- Job: carry and insulate one coil of a 240 V line reactor, and tie the core's two yokes together.
- Datum: middle of the leg between the yokes; x across, y to the rear, z up.
- Leg: 25 x 26 mm (x, y). Yokes: from z = ±32 to ±60 mm, 27 mm thick in y. A 1.25 mm spacer under the upper yoke must carry it alone.
- Coil: two layers of 17 turns, wire 2.36 x 2 mm. The sleeved start leaves the inner layer at the top front.
- M4 core screws: along y at z = ±46 mm, 8 mm outward of the leg's axis on the left and right coils; at the top about 1 kN under a 10 mm nut flange, at the bottom about 1.6 kN through a 2 mm steel foot.
- Next coils: 50 mm away on either side.
- Terminal block: in front of y = -21.6 mm, above z = 30.3 mm.
- Wire pull: 150 N upward on a terminal, 31 mm in front of the leg's axis. It tips the upper yoke about its rear edge, so the front tabs of three coils share 150 N x 45 / 28 = 240 N.
- Up to 120 °C.
- 30,000 a year.

This part is insulation and structure at once, so it is moulded in PA6-GF30 V0. The mould parts across the flanges, and two slides meet in the middle of the bore, which drafts 0.5° each way.

- **Bore:** 0.2 mm of play round the leg at the middle.
- **Tube:** it stands on the lower yoke and stops 1.45 mm short of the upper one, which so rests on the spacer and not on plastic.
- **Tabs:** four, 26 mm wide and 1.5 mm thick, reaching 25 mm over the yokes for clamping and bonding. Under the nut they see 1 kN / 64 mm² = 16 MPa. On the lower yoke the foot spreads 1.6 kN over some 100 mm², which is 16 MPa again.
- **Holes:** two in each tab, 8 mm either side of the leg, so one moulding fits the left and the right leg.
- **Flanges:** 49 mm wide, 1 mm clear of the next coil's. A slot 3.8 mm wide and 11.3 mm deep lets the start out clear of the outer layer. Two lipped walls stand beside it.

The model, in CadQuery:

```python
"""Bobbin."""

from math import radians, tan
import cadquery as cq

DRAFT = 0.5
SLOPE = tan(radians(DRAFT))
LEG, LEG_PITCH, STACK = 25, 50, 26
YOKE, WINDOW = 28, 64
LAMINATION = 0.5
YOKE_D = STACK + 2 * LAMINATION  # one more sheet on each face brings the yokes out to the tabs
GAP = 1.25
LEG_H = WINDOW - GAP
CORE_Z = 7.5  # air under the lower yoke
BOLT_X = 58
CLOSE_HOLE = 4.3
BORE_PLAY = 0.2  # round the leg, at the middle of the bore
TAB_W, TAB_T, TAB_REACH, TAB_R = 26, 1.5, 57, 3
TAB_LEAD_IN = 0.6
TUBE_W, TUBE_D, TUBE_H, TUBE_R = 28.6, YOKE_D + 2 * TAB_T, WINDOW, 2.5
COLLAR_DROP = GAP + 0.2  # the tube ends under the spacer, so that the upper yoke bears on the spacers alone
FLANGE_W, FLANGE_D, FLANGE_T, FLANGE_R = 49, 53, 1.8, 5
POCKET_W, POCKET_H, POCKET_WALL, POCKET_MOUTH = 12, 5.5, 2, 3.5
WIRE_SLOT, WIRE_SLOT_DEPTH = 3.8, 11.3  # takes the sleeved start of the winding
COIL_H = 45.5
GAP_Z = CORE_Z + YOKE + LEG_H
LOW_Z, TOP_Z = CORE_Z + YOKE / 2, GAP_Z + GAP + YOKE / 2
TAB_Y = TUBE_D / 2


def half_tube():
    """The upper half of the bobbin's tube, its sides drafted from the parting line at y = 0."""
    x, y = TUBE_W / 2 - SLOPE * TAB_Y, TAB_Y
    return (
        cq.Workplane("XY")
        .polyline([(TUBE_W / 2, 0), (x, y), (-x, y), (-TUBE_W / 2, 0), (-x, -y), (x, -y)])
        .close()
        .extrude(TUBE_H / 2)
        .edges("|Z")
        .edges("<Y or >Y")
        .fillet(TUBE_R)
    )


def half_bore():
    """The room for leg and yoke from the bobbin's middle: drafted round the leg, parallel where the tabs lie on the yoke."""
    side = [(STACK / 2 + BORE_PLAY, 0), (YOKE_D / 2, TUBE_H / 2 - COLLAR_DROP),
            (YOKE_D / 2, TAB_REACH - TAB_R), (YOKE_D / 2 + TAB_LEAD_IN, TAB_REACH)]
    x = LEG / 2 + BORE_PLAY
    x_end = x + SLOPE * TAB_REACH
    front = (
        cq.Workplane("XZ")
        .polyline([(x, 0), (x_end, TAB_REACH), (-x_end, TAB_REACH), (-x, 0)])
        .close()
        .extrude(YOKE_D, both=True)
    )
    return (
        cq.Workplane("YZ")
        .polyline(side + [(-y, z) for y, z in reversed(side)])
        .close()
        .extrude(LEG, both=True)
        .intersect(front)
    )


flange_z = (COIL_H + FLANGE_T) / 2
pocket_z = COIL_H / 2 + FLANGE_T + POCKET_H

# Flange
flange = (
    cq.Workplane("XZ")
    .center(0, flange_z)
    .rect(FLANGE_W, FLANGE_T)
    .extrude(FLANGE_D / 2, taper=DRAFT)
    .faces("<Y")
    .edges("|Z")
    .fillet(FLANGE_R)
)

# Pocket: two lipped walls beside the wire slot
out, inner, lip, under = POCKET_W / 2, POCKET_W / 2 - POCKET_WALL, POCKET_MOUTH / 2, pocket_z - POCKET_WALL
back, rim = SLOPE * TAB_Y, SLOPE * FLANGE_D / 2  # draft at the pocket's back and at the flange's rim
pocket = (
    cq.Workplane("XZ", origin=(0, -TAB_Y, 0))
    .center(0, (flange_z + pocket_z - back) / 2)
    .rect(2 * (out - back), pocket_z - back - flange_z)
    .extrude(FLANGE_D / 2 - TAB_Y, taper=DRAFT)
)
room = (
    cq.Workplane("ZX", origin=(0, -FLANGE_D / 2, flange_z))
    .rect(2 * (under + rim - flange_z), 2 * (inner + rim))
    .extrude(FLANGE_D / 2, taper=DRAFT)
)
mouth = (
    cq.Workplane("ZX", origin=(0, -FLANGE_D / 2, flange_z))
    .rect(4 * POCKET_H, 2 * (lip + rim))
    .extrude(FLANGE_D / 2, taper=DRAFT)
)
pocket = pocket.cut(room).cut(mouth)

# Wire slot
slot_end = WIRE_SLOT / 2 - SLOPE * WIRE_SLOT_DEPTH
wire_slot = (
    cq.Workplane("XY", origin=(0, -FLANGE_D / 2, flange_z))
    .polyline([(-WIRE_SLOT / 2, 0), (WIRE_SLOT / 2, 0), (slot_end, WIRE_SLOT_DEPTH), (-slot_end, WIRE_SLOT_DEPTH)])
    .close()
    .extrude(FLANGE_T, both=True)
)

# Tab: clamped flat on a yoke, it holds the gap shut; there is a hole for either outer leg
hole_x, hole_z = BOLT_X - LEG_PITCH, (TOP_Z - LOW_Z) / 2
tab = (
    cq.Workplane("XZ", origin=(0, -TAB_Y, 0))
    .moveTo(0, (TUBE_H / 2 + TAB_REACH) / 2)
    .rect(TAB_W, TAB_REACH - TUBE_H / 2)
    .pushPoints([(-hole_x, hole_z), (hole_x, hole_z)])
    .circle(CLOSE_HOLE / 2)
    .extrude(-TAB_T)
    .edges("|Y and >Z")
    .fillet(TAB_R)
)

bobbin = flange.union(pocket).cut(wire_slot).union(tab)
bobbin = bobbin.mirror("XZ", union=True)  # the back is like the front

# Tube
bobbin = bobbin.union(half_tube()).cut(half_bore()).mirror("XY", union=True)
collar = (
    cq.Workplane("XY", origin=(0, 0, TUBE_H / 2 - COLLAR_DROP))
    .rect(FLANGE_W, YOKE_D)
    .extrude(COLLAR_DROP)
)

result = bobbin.cut(collar)
```
